When a robot joint loses power, a spring lifts a pin into the path of this rotor on the motor shaft. The rotor stops, and the shaft slips on inside it between two friction linings.

- Shaft: Ø21.9; the rotor turns freely on it
- Linings: flat rings, 22.2 to 32 mm across, one on each face, pressed with up to 408 N
- Pin: centre at radius 30, with a Ø4.8 stem that always stands beside the rotor, and a Ø10.8 collar, 2.2 mm high, that rises beside it
- The pin needs 3.2 ms to rise; the shaft turns at up to 3,030 rpm
- Slip torque up to 5.1 N m
- The joint should drift as little as possible before the catch; the gear ratio is 101
- Dry, no grease
- 24,000 a year

The count of arms comes first. Collar and arm tip together block about 23° of each pitch. Four arms leave 67°, which passes in 3.7 ms at 3,030 rpm, enough for the pin's 3.2. Five would leave 2.7 ms, and the pin would be struck before it is fully up every time. Power can fail at any point of the pitch, so with four arms too, a pin that starts over 0.5 ms into a gap at full speed meets the next arm part-way up. It then catches on less than its full height, or the arm rides over it and the next gap gives it the full time. From rest, four arms cost at most 90 / 101 = 0.9° of drift at the joint. At full speed the shaft turns another 58° in the pin's 3.2 ms, which makes at most 148 / 101 = 1.5° before the catch.

The tips reach radius 27.2 and overlap the collar by 2.6 mm. They pass the pin's stem with 0.4 mm to spare. Their corners are bevelled at 35°, so that a flat meets the round collar and not a sharp edge. At 5.1 N m the contact carries about 250 N.

Between the arms the body stays outside radius 16, so both linings are covered all round. The bore is Ø22.2, free on the shaft.

A flat 2 mm profile at 24,000 a year suits a compound blanking die. I use C45, hardened against the blows and then ground on both faces, because the linings need them flat and parallel.

The model, in build123d:

```python
"""Brake star."""

import math
from build123d import *

BRAKE_SEAT = 11
STAR = 2
STAR_TIP = 27.2
STAR_ROOT = 16
STAR_WAIST = 18.5
STAR_ARMS = 4
STAR_ARM = 6
STAR_LAND = 2
STAR_BEVEL = 35


def tan(angle):
    return math.tan(math.radians(angle))


def polar(radius, angle, z=0):
    return (radius * math.cos(math.radians(angle)), radius * math.sin(math.radians(angle)), z)


def star_outline():
    """Corners of the brake star with their radii. The bevel of an arm meets the pin's collar with its flat."""
    shoulder = STAR_TIP - (STAR_ARM - STAR_LAND) / 2 / tan(STAR_BEVEL)
    flank, corners = [(STAR_TIP, STAR_LAND / 2, 1), (shoulder, STAR_ARM / 2, 2), (STAR_ROOT, STAR_ARM / 2 + 1, 2)], []
    for k in range(STAR_ARMS):
        for x, y, radius in [*((x, -y, radius) for x, y, radius in flank[::-1]), *flank, (*polar(STAR_WAIST, 180 / STAR_ARMS)[:2], 12)]:
            corners.append((*polar(math.hypot(x, y), 360 * k / STAR_ARMS + math.degrees(math.atan2(y, x)))[:2], radius))
    return corners


with BuildPart() as star:
    with BuildSketch() as outline:
        Polygon(*[corner[:2] for corner in star_outline()], align=None)
        for x, y, radius in star_outline():
            fillet(outline.vertices().sort_by_distance((x, y, 0))[0], radius)
        Circle(BRAKE_SEAT + 0.1, mode=Mode.SUBTRACT)
    extrude(amount=STAR)

result = star.part
```
